The turning head of a pool robot stands on this floor, which also guides the pump's water. The datum is the swivel axis at the plane where eight 10 mm balls carry the head. They run inside a fixed wall of 56.3 mm radius; below them the fixed ring, 144 mm wide on a deck 12.5 mm down, has a 93.6 mm bore, and a retainer joins 18 mm down with three screws at radius 36 mm. A 50.4 mm impeller turns on the axis. Above, a 157 mm cowl reaches down to 11.5 mm, with a nose out to y −91 and posts at x ±64, y −14 and ±55.5, 35; a motor housing has posts at ±35, 10 and 0, −36; all these posts end at 1.7 mm; a 56.4 mm wide nozzle leaves at +y. A paddle hub turns by 40° about the −x axis at datum height, its bore narrowing from 11.7 mm at 80 mm out to 10.1 mm at 98. Round the bore, two 110° slots of 7.3 to 9.9 mm radius reach to 84.6 mm out. Lifting pulls 150 N from cowl to retainer; a hand may push 20 N on the paddle, 138 mm off its axis. Chlorinated water; 30,000 yearly.

Water, lifting load and paddle all meet here, so one ABS moulding replaces several joints. Its floor is 2.5 mm thick, with an upturned rim that ends 0.4 mm short of the cowl, so that the cowl rests on its posts.

A 92 mm journal hangs down inside the balls and leaves them 0.3 mm of play. Inside it a 52 mm throat passes the impeller with 0.8 mm to spare. Three bosses between the two take the retainer's screws.

Lifting bends the floor outside the journal. Over its circumference, 150 × 19.5 / 289 = 10 N mm per mm, or about 10 MPa. It is higher near the four cowl posts, so this needs a pull test.

The paddle's stub is 11.2 mm thick at its root. A hand's 20 N, 138 mm off the axis, can bend it with 2,760 N mm, or 20 MPa, so a 3.9 mm screw runs through the root. Two lugs beside the stub end the paddle's swing; the same push can put 160 N on each. One slide forms this boss; the rest leaves the mould along the axis.

The floor behind this boss would be too weak alone. It takes the same 2,760 N mm, and over the boss's 22 mm its section is 22 × 2.5² / 6 = 23 mm³: 120 MPa, where ABS yields at about 40. The rim spreads some of this, but can't be trusted with two thirds of it. So four ribs stand on the floor, from the rim behind the boss inward, 8 mm high, at y ±2.5 and ±7.5. They raise the section to 137 mm³, which gives 20 MPa. If all ended at the journal, its wall and the floor inside it would take over with 23 mm³ each, at 60 MPa. Three therefore run on to the throat, with 107 mm³ and 26 MPa; the fourth, at y 7.5, ends over the journal, short of the motor housing's post. The ribs are 1.5 mm thick at the foot, 60% of the floor, because a sink mark would lie in the balls' track.

The part in CadQuery (millimetres):

```python
"""Head base. z runs up from the pool's floor; the datum, where the balls carry the head, is at BASE_Z."""

from math import acos, cos, radians, sin, tan
import cadquery as cq

BLEND = 1.2
SHUT_OFF = 4  # degrees by which an opening's edge leans where steel shuts on steel in it
PILOT, CLEAR, BOSS = 2.4, 3.3, 6.6  # for 2.9 tapping screws
BIG_PILOT = 3.2
JOURNAL_R = 46
THROAT_R = 26
RETAINER_SCREW_R = 36
RETAINER_Z = 149.5
HEAD_R = 78.5
BASE_Z = 167.5
BASE_FLOOR_Z = 170
BASE_RIM_Z = 178.6
HEAD_SEAM_Z = 179
COWL_SCREWS = [(64, -14), (55.5, 35)]
POST_FOOT_Z = BASE_FLOOR_Z - 0.8  # the posts of cowl and motor housing stand in seats of the base
CHIN_HALF = [(20, -91, 4), (24.5, -87, 0), (31, -87, 4), (55, -54, 0)]
CHIN_Z = 174.6
LID_POSTS = [(-35, 10), (35, 10), (0, -36)]
HUB_X = 80
STUB_D = 11.2
STUB_TAPER = 2.5
STUB_END = 98
STOP_R, STOP_L, STOP_SPAN = (7.6, 9.6), 4, 70  # two lugs in two slots end the paddle's swing
BOSS_RIBS = [(-7.5, THROAT_R + 3), (-2.5, THROAT_R + 3), (2.5, THROAT_R + 3), (7.5, JOURNAL_R - 2)]  # y, and how far from the middle each ends
BOSS_RIB_T, BOSS_RIB_H = 1.5, 8


def symmetric(half):
    """The whole outline from its right half."""
    return list(half) + [(-x, y, r) for x, y, r in reversed(half)]


def pairs(places):
    return [(side * x, y) for x, y in places for side in (1, -1)]


def around(radius, count, first=0):
    return [(radius * cos(radians(first + 360 * k / count)), radius * sin(radians(first + 360 * k / count))) for k in range(count)]


def rect(x0, x1, y0, y1, r=0):
    return [(x0, y0, r), (x1, y0, r), (x1, y1, r), (x0, y1, r)]


def turns(corners):
    """Each corner with its radius, the way in and the way out."""
    points = [cq.Vector(x, y, 0) for x, y, _ in corners]
    for k, point in enumerate(points):
        yield point, corners[k][2], (point - points[k - 1]).normalized(), (points[(k + 1) % len(points)] - point).normalized()


def inward(corners, by):
    """The outline moved inward, with its radii following."""
    moved = []
    for point, r, a, b in turns(corners):
        point = point + cq.Vector(-a.y - b.y, a.x + b.x, 0) * (by / (1 + a.dot(b)))
        moved.append((point.x, point.y, r and max(r - by if a.cross(b).z > 0 else r + by, 0.3)))
    return moved


def rim(corners, z=0):
    """The outline as a wire at height z."""
    bends, lift = [], cq.Vector(0, 0, z)
    for point, r, a, b in turns(corners):
        half = acos(a.dot(b)) / 2
        middle = point + (b - a).normalized() * (r / cos(half) - r)
        bends.append((point - a * (r * tan(half)) + lift, middle + lift, point + b * (r * tan(half)) + lift, r))
    edges = []
    for (start, middle, end, r), following in zip(bends, bends[1:] + bends[:1]):
        if r:
            edges.append(cq.Edge.makeThreePointArc(start, middle, end))
        edges.append(cq.Edge.makeLine(end, following[0]))
    return cq.Wire.assembleEdges(edges)


def block(corners, z0, z1, draft=1.0, true_at=None):
    """A prism that narrows by its draft from z0 toward z1. The outline is true at z0, or at true_at."""
    true_at, lean = z0 if true_at is None else true_at, tan(radians(draft)) * (1 if z1 > z0 else -1)
    return cq.Solid.makeLoft([rim(inward(corners, (z - true_at) * lean), z) for z in (z0, z1)], True)


def post(x, y, z0, z1, d, draft=0.5):
    """A round boss or hole of diameter d at z0, which narrows by its draft toward z1."""
    height = abs(z1 - z0)
    return cq.Solid.makeCone(d / 2, d / 2 - height * tan(radians(draft)), height, cq.Vector(x, y, z0), cq.Vector(0, 0, 1 if z1 > z0 else -1))


def turned(profile, angle=360):
    """A solid of revolution about z from an outline of (radius, z)."""
    return cq.Workplane("XZ").polyline(profile).close().revolve(angle, (0, 0, 0), (0, 1, 0))


RETAINER_SCREWS = around(RETAINER_SCREW_R, 3, 90)


def at_paddle(solid):
    """Lays a form drawn along z on the paddle's axis, which points to -x."""
    return solid.moved(cq.Location(cq.Plane(origin=(0, 0, BASE_Z), xDir=(0, 1, 0), normal=(-1, 0, 0))))


def stop_sector(z0, start, span):
    """A stop lug of the paddle."""
    inner, outer, end = STOP_R[0], STOP_R[1], HUB_X + STOP_L
    lug = turned([(inner, z0), (outer, z0), (outer - 0.08, end), (inner + 0.08, end)], span)
    return lug.rotate((0, 0, 0), (0, 0, 1), start).val()


def blended(edge):
    """The circles under the floor, and the one where the floor meets the outer wall."""
    z = edge.Center().z
    return abs(z - BASE_Z) < 0.01 or (abs(z - BASE_FLOOR_Z) < 0.01 and edge.radius() > JOURNAL_R)


base = turned([(THROAT_R, RETAINER_Z), (THROAT_R + 2.1, RETAINER_Z), (THROAT_R + 2.5, BASE_Z), (JOURNAL_R - 2.5, BASE_Z),
               (JOURNAL_R - 2.3, RETAINER_Z), (JOURNAL_R - 0.17, RETAINER_Z), (JOURNAL_R, BASE_Z), (HEAD_R - 0.6, BASE_Z),
               (HEAD_R, BASE_RIM_Z), (HEAD_R - 2.4, BASE_RIM_Z), (HEAD_R - 2.9, BASE_FLOOR_Z), (THROAT_R + 0.2, BASE_FLOOR_Z)])

# chin under the cowl's nose
head_bore = cq.Workplane("XY", origin=(0, 0, BASE_Z)).circle(HEAD_R - 1.2).extrude(HEAD_SEAM_Z - BASE_Z)
chin = cq.Workplane(obj=block(symmetric(CHIN_HALF), BASE_RIM_Z, CHIN_Z, 8)).cut(head_bore)
base = base.union(chin)

# bosses and holes
for x, y in RETAINER_SCREWS:
    base = base.union(post(x, y, BASE_Z + 1, RETAINER_Z, BOSS))
base = base.edges("%CIRCLE").filter(blended).fillet(BLEND)

nozzle_gap = block(rect(-THROAT_R - 2.4, THROAT_R + 2.4, 60, 90), BASE_FLOOR_Z, 185, -SHUT_OFF)
base = base.cut(nozzle_gap)
for x, y in RETAINER_SCREWS:
    base = base.cut(post(x, y, RETAINER_Z, RETAINER_Z + 11.5, PILOT))
    base = base.cut(post(x, y, BASE_FLOOR_Z, RETAINER_Z + 13, CLEAR))
base = base.cut(
    cq.Workplane("XY", origin=(0, 0, BASE_Z))
    .pushPoints(LID_POSTS + pairs(COWL_SCREWS))
    .circle(CLEAR / 2)
    .extrude(BASE_FLOOR_Z - BASE_Z)
)
for places, d in ((LID_POSTS, BOSS + 0.1), (pairs(COWL_SCREWS), BOSS - 0.15)):
    for x, y in places:
        base = base.cut(post(x, y, POST_FOOT_Z, BASE_FLOOR_Z, d, -15))

# the paddle's boss, with its stub axle and stop lugs
paddle_boss = cq.Workplane(obj=at_paddle(post(0, 0, HEAD_R - 3, HUB_X, 22, 2))).cut(
    block(rect(-HEAD_R + 2.7, 0, -20, 20), 150, 185, 1, BASE_Z)
)
base = (
    base.union(paddle_boss)
    .union(at_paddle(post(0, 0, HUB_X, STUB_END, STUB_D, STUB_TAPER)))
    .union(at_paddle(post(0, 0, HUB_X, HUB_X + 1.2, STUB_D + 1.2, 30)))
)
for middle in (0, 180):
    base = base.union(at_paddle(stop_sector(HUB_X - 1, middle - STOP_SPAN / 2, STOP_SPAN)))

# ribs on the floor, which lead a push on the paddle from the boss to journal and throat
for y, end in BOSS_RIBS:
    outline = rect(-HEAD_R + 1.5, -end, y - BOSS_RIB_T / 2, y + BOSS_RIB_T / 2)
    base = base.union(block(outline, BASE_FLOOR_Z - 1, BASE_FLOOR_Z + BOSS_RIB_H, 0.5, BASE_FLOOR_Z))

base = base.cut(at_paddle(post(0, 0, STUB_END, HUB_X - 3.5, BIG_PILOT)))  # the screw runs through the stub's root

result = base
```
